Lab vessels up to 131 mm across stand on this part, the heated face of a magnetic stirrer. It runs at 320 °C, carries 200 N and is wiped with water, ethanol and detergent. An aluminium heat spreader, 120 mm across and 3 mm thick, is pressed against its underside by eight M4 studs, one at the centre and seven at 52 mm radius. A round collar, 131.6 mm outside, stands below with its top edge 8 mm under the working face, and spills must run off outside it. Magnets turn 17 mm below the face and must hold a stirring bar through it. Make 10,000 a year.

The face must resist corrosion when hot and let the magnets' field through, so it is stainless 304. The spreader below evens out the heat and backs the face, so I make it only 1 mm thick, with the load still to be tested. The part is a shallow drawn cup.

It is 135 mm across, which covers the widest vessel. The rim is 9.5 mm deep and reaches 1.5 mm below the collar's top edge, with 0.7 mm of air between them, so spills drip off outside.

The edge has a 4 mm radius outside and 3 mm inside, three thicknesses, which draws without tearing. That leaves a flat of 127 mm. There are no holes: the studs are welded on underneath, so nothing can leak through the face.

The model, in OpenSCAD:

```openscad
// Top plate. Origin on the working face.

$fn = 180;

PLATE_D = 135;
PLATE_T = 1;
RIM_H = 9.5;
RIM_R = 4;
eps = 0.01;

// Half section of a disc from z0 to z1, its top edge rounded by r.
module half_section(d, z0, z1, r) {
    hull() {
        translate([0, z0])
            square([d / 2, z1 - r - z0]);
        translate([0, z0])
            square([d / 2 - r, z1 - z0]);
        translate([d / 2 - r, z1 - r])
            circle(r);
    }
}

rotate_extrude()
    difference() {
        half_section(PLATE_D, -RIM_H, 0, RIM_R);
        // no size, so it removes nothing
        translate([-eps, 0])
            square([0, 0]);
        // hollow, open at the bottom
        union() {
            half_section(PLATE_D - 2 * PLATE_T, -RIM_H - eps, -PLATE_T, RIM_R - PLATE_T);
            // clears the axis
            translate([-eps, -RIM_H - eps])
                square([1, RIM_H + eps - PLATE_T]);
        }
    }
```
